Grip decides how well a small classroom robot starts and turns. Design its drive tyre. Datum: wheel axis and the tyre's middle plane.

- Rim: seat 49.4 mm across and 23 mm wide, between lips of 52.5 mm, each 1.5 mm wide.
- Outside diameter 65 mm, which sets the axle's height and the speed.
- Chassis wall 16 mm inboard of the middle plane; floor plate 38 mm ahead of the axis.
- Load 3.5 N; pull at the floor up to 2.8 N, on smooth floors and desks, in both directions.
- Pupils fit and remove it by hand, without glue.
- Side slides in the tool: two at most.
- 6,000 a year.

With only 3.5 N on it, a solid tyre would hardly flatten, so this one is hollow. It is pressed in natural rubber, for grip and stretch. The tread is 2.2 mm thick and the side walls 2.4 mm, and the rubber strips off the core that forms the hollow.

The beads have a bore of 48.4 mm, 1 mm under the rim's seat. That 2% stretch holds them, and fingers can still roll them over the lips. Each is 1.2 mm thick and sits against a lip, at one end of the seat. Whether they creep round the rim under full pull has to be tried.

Overall width is 25.4 mm, just inside the rim's edges. The shoulders are rounded by 3.5 mm, which narrows the strip that has to twist on the floor in a turn on the spot. Three grooves run round the tread, and 32 slanted slots cross each shoulder. They reach 1 mm below the tread's surface, which leaves 1.2 mm of rubber beneath. Two slides form the tread.

CAD program (build123d, mm):

```python
"""Tyre."""

from build123d import *

TYRE_D, TYRE_W, TYRE_WALL, TYRE_SHOULDER, TYRE_STRETCH = 65, 26, 2.2, 3.5, 0.5
TREAD_SLOTS, TREAD_W, TREAD_DEPTH, TREAD_SLANT = 32, 1.2, 1, 15
TREAD_RINGS = (-4.5, 0, 4.5)
RIM_D = 52.5
RIM_LIP = 1.5
SEAT_D = 49.4


def turned_section(points, radii=None):
    """A half section in the XZ plane through (r, z) points; radii rounds the corners of those numbers."""
    with BuildSketch() as section:
        Polygon(*points, align=None)
        for k, radius in (radii or {}).items():
            fillet(section.vertices().sort_by_distance((*points[k], 0))[0], radius)
    return Plane.XZ * section.sketch


def tyre_hollow():
    """The air inside the tyre, with the rim's room."""
    inside, half = TYRE_D / 2 - TYRE_WALL, TYRE_W / 2 - RIM_LIP - 1.2
    return turned_section([(0, -half), (inside, -half), (inside, half), (0, half)], {1: 1.5, 2: 1.5})


radius, edge, bead, lip = TYRE_D / 2, TYRE_W / 2, SEAT_D / 2 - TYRE_STRETCH, RIM_D / 2 + 0.1
side = [(bead, edge - RIM_LIP), (lip, edge - RIM_LIP), (lip + 0.5, edge - 0.3), (radius, edge - 0.3)]
with BuildPart() as tyre:
    revolve(turned_section([(r, -z) for r, z in side] + side[::-1], {3: TYRE_SHOULDER, 4: TYRE_SHOULDER}), Axis.Z)
    revolve(tyre_hollow(), Axis.Z, mode=Mode.SUBTRACT)
    with BuildSketch(Plane.XZ):
        with Locations(*[(radius, z) for z in TREAD_RINGS]):
            Rectangle(2 * TREAD_DEPTH, TREAD_W)
    revolve(axis=Axis.Z, mode=Mode.SUBTRACT)
    with PolarLocations(radius + 1 - TREAD_DEPTH, TREAD_SLOTS):
        with Locations(*[Location((0, 0, way * (edge - 3)), (TREAD_SLANT, 0, 0)) for way in (-1, 1)]):
            Box(2, TREAD_W, 7, mode=Mode.SUBTRACT)

result = tyre.part
```
